A clear window protects each of the two dials of a motorcycle instrument cluster from rain, hose spray and sun. It drops from behind into a round bezel with a 95 mm bore that opens by 1.2 degrees a side and has a 1.5 mm radius in its corner; the bezel's front lip leaves a 79 mm opening. Taking the lip's inner face as zero, a flat flange lies 13.5 mm behind it, and a foam ring 4 mm thick, 86.6 to 95 mm in diameter, seals against that flange. The foam needs 25 to 40% of squeeze. A pointer sweeps a 37 mm radius from 10 mm behind the lip. 40,000 a year.

A flat disc 2 mm thick would leave 11.5 mm for the foam to fill, so the lens is a shallow dish whose own skirt presses the seal. Squeezing 4 mm of foam by 25 to 40% leaves a gap of 2.4 to 3.0 mm. The skirt therefore ends 10.8 mm behind the lip, which leaves 2.7 mm, or 32%.

It is moulded in acrylic, which is clear and stands sunlight, in a polished tool. The wall is 2 mm throughout. The gate sits on the skirt's rim, out of sight behind the bezel.

The face is 93.6 mm across and the skirt widens to 94 mm at its rim, which gives draft and about 0.7 mm of room all round in the bezel. The outer corner has a 2.5 mm radius and so clears the bezel's 1.5 mm corner. The pointer runs 8 mm behind the inner face.

CAD program (CadQuery, mm):

```python
"""Lens. z runs rearward from the bezel's front, 2.5 mm ahead of the lip's inner face."""

import cadquery as cq

WALL = 2
LENS_Z = 2.5
LENS_R = 46.8
LENS_RIM = 13.3

# Corners (radius, z) revolved about the upright axis
result = (
    cq.Workplane("XZ")
    .polyline(
        [
            (0, LENS_Z),
            (LENS_R, LENS_Z),
            (LENS_R + 0.2, LENS_RIM),
            (LENS_R - WALL + 0.2, LENS_RIM),
            (LENS_R - WALL, LENS_Z + WALL),
            (0, LENS_Z + WALL),
        ]
    )
    .close()
    .revolve(360, (0, 0, 0), (0, 1, 0))
    .edges(cq.selectors.RadiusNthSelector(0))
    .fillet(0.8)
    .faces("<Z")
    .edges()
    .fillet(2.5)
)
```
